Two air jets blow into a small exhaust room in a vacuum gripper and leave through holes in its floor. This part lines the roof of that room and damps the noise.

- Room: 37 x 54.4 mm, corner radius 3.5 mm, 15.5 mm from floor to roof.
- Below it stand two stacked soft baffles, each 6 mm thick when free, which touch it along both short ends and a middle web. They must be held down without fasteners.
- At least 9 mm of height must stay open under it for the air.
- Air: about 880 L/min in all, with some oil mist and carton dust.
- It must come out by hand when the roof is off.
- Needed: 500 a year.

The air should pass along this part, not through it, so dust can settle on the surface without blocking the exhaust. Felt absorbs sound and springs back, and a steel-rule die cuts it in one stroke.

I make it 6 mm thick, the same sheet as the baffles. Three layers stand 18 mm free in a room of 15.5 mm, so the stack is squeezed by 14% and holds itself against floor and roof. Beside the baffles' web, where the air runs, nothing presses on the pad from below. It keeps its free 6 mm there, so about 9.5 mm stays open, just over the 9 mm needed.

The outline is 0.2 mm larger than the room on every side, 37.4 x 54.8 mm. That light wedge keeps the pad up while the roof goes on, and fingers can still pull it out.

CAD program (CadQuery, mm):

```python
"""Silencer pad."""

import cadquery as cq

CELL_R = 3.5
PLENUM_W = 37
PLENUM_FRONT = -23.4
PLENUM_BACK = 31
FELT_T = 6
FELT_TIGHT = 0.2


def plenum(height, margin=0):
    """The room over the grille that both ejectors exhaust into."""
    return (
        cq.Workplane("XY", origin=(0, (PLENUM_FRONT + PLENUM_BACK) / 2, 0))
        .rect(PLENUM_W + 2 * margin, PLENUM_BACK - PLENUM_FRONT + 2 * margin)
        .extrude(height)
        .edges("|Z")
        .fillet(CELL_R + margin)
    )


def make_silencer_pad():
    """Lines the roof of the plenum. The exhaust runs along the felt to the open grille, so carton dust can't choke the ejectors."""
    return plenum(FELT_T, FELT_TIGHT)


result = make_silencer_pad()
```
